40,000 a year are needed of the member that joins a shed's side wall to the lower edge of its roof. With y outward from the wall sheets' inner face, z from the wall's top and x from mid-wall, the roof's underside passes 8.25 mm above the datum and rises inward at 13.5 degrees. Roof screws come every 270 mm from x = -1080 to 1080, at y = -14. Wall screws are at z = -10, x = 0, ±456, ±912, ±1064, -760, -304, 152 and 608.

The front and rear frames pass beneath its ends, beyond x = ±1138, with their tops at z = 0 and their tips at y = -2. Gable sheets stand 2355 mm apart. Snow presses with 0.13 N/mm; wind pushes the wall's top with 0.21 N/mm, which has to reach the roof sheets.

A flange folded to the roof's own 13.5 degrees lets the sheets lie flat on it, so their screws pull up without bending the pans. The upright leg reaches from 28 mm below the wall's top to the roof's underside and takes the wall screws.

Wind passes from wall to roof through nine screws 270 mm apart, at about 57 N each, which 1 mm steel with formed threads holds easily. The pilots are 3.2 mm.

A 9 mm lip stiffens the flange's free edge. It ends about 6 mm above the wall's top, so the angle can run over the end frames without a notch; the 1 mm leg also clears their tips by 1 mm. The length is 2312 mm, which fits between the gables. One constant section suits roll-forming from galvanised coil.

The part in FreeCAD (millimetres):

```python
"""Side angle."""

from math import cos, radians, sin, tan

import FreeCAD as App
import Part
from FreeCAD import Vector

FRAME_T = 1
PILOT_D = 3.2  # holes for ST4.2 tapping screws
HALF_W, HALF_D = 1423, 1178  # to the crests of the walls
BAND = 76
WALL_DEPTH = 12
COVER = 6 * BAND  # three ribs a panel
SIDE_LAP = 2 * COVER
FRAME_X = HALF_W - WALL_DEPTH
WALL_TOP = 1735
SCREW_IN = 10  # from a panel's ends to its screws
FLANGE = 28
LIP = 9
FLANGE_SCREW = FLANGE / 2
PITCH, APEX = 13.5, 2082  # the apex of the sheets' underside
SIN, COS, SLOPE = sin(radians(PITCH)), cos(radians(PITCH)), tan(radians(PITCH))
RIB_PITCH = 270
GABLE_FLANGE = 20
BEAM_L = 2 * (HALF_D - GABLE_FLANGE - 2)


def roof_z(x):
    return APEX - x * SLOPE


SIDE_LAPS = [i * COVER - SIDE_LAP for i in range(5)]
SIDE_SCREWS = SIDE_LAPS + [x + 2 * BAND for x in SIDE_LAPS] + [-SIDE_LAP - 2 * BAND]
PANS = [i * RIB_PITCH for i in range(-4, 5)]

EAVE_RISE, FLANGE_RISE = (roof_z(FRAME_X - x) - WALL_TOP for x in (0, FLANGE))

# the outer and inner faces in (y, z)
line = [
    (0, -FLANGE),
    (0, EAVE_RISE),
    (-FLANGE, FLANGE_RISE),
    (-FLANGE - LIP * SIN, FLANGE_RISE - LIP * COS),
]
far = [
    (-FRAME_T, -FLANGE),
    (-FRAME_T, EAVE_RISE + FRAME_T * SLOPE - FRAME_T / COS),
    (line[2][0] + FRAME_T * (COS - SIN), line[2][1] - FRAME_T * (COS + SIN)),
    (line[3][0] + FRAME_T * COS, line[3][1] - FRAME_T * SIN),
]

points = [Vector(-BEAM_L / 2, y, z) for y, z in line + far[::-1]]
profile = Part.Face(Part.makePolygon(points + points[:1]))
piece = profile.extrude(Vector(BEAM_L, 0, 0))

# bends
for face, radius in ((line, 2 * FRAME_T), (far, FRAME_T)):
    corners = [Vector(0, y, z) for y, z in face[1:3]]
    edges = [
        edge
        for edge in piece.Edges
        if any(edge.CenterOfMass.distanceToPoint(p) < 0.001 for p in corners)
    ]
    piece = piece.makeFillet(radius, edges)

# pilot holes in the wall leg and in the sloping flange
wall = (Vector(0, 0, -SCREW_IN), Vector(0, -1, 0))
flange = (
    Vector(0, -FLANGE_SCREW, EAVE_RISE + FLANGE_SCREW * SLOPE),
    Vector(0, -SIN, -COS),
)
holes = [
    Part.makeCylinder(PILOT_D / 2, 2 * FRAME_T, origin + Vector(x, 0, 0), direction)
    for (origin, direction), xs in ((wall, SIDE_SCREWS), (flange, PANS))
    for x in xs
]

result = piece.cut(holes)
Part.show(result)
```
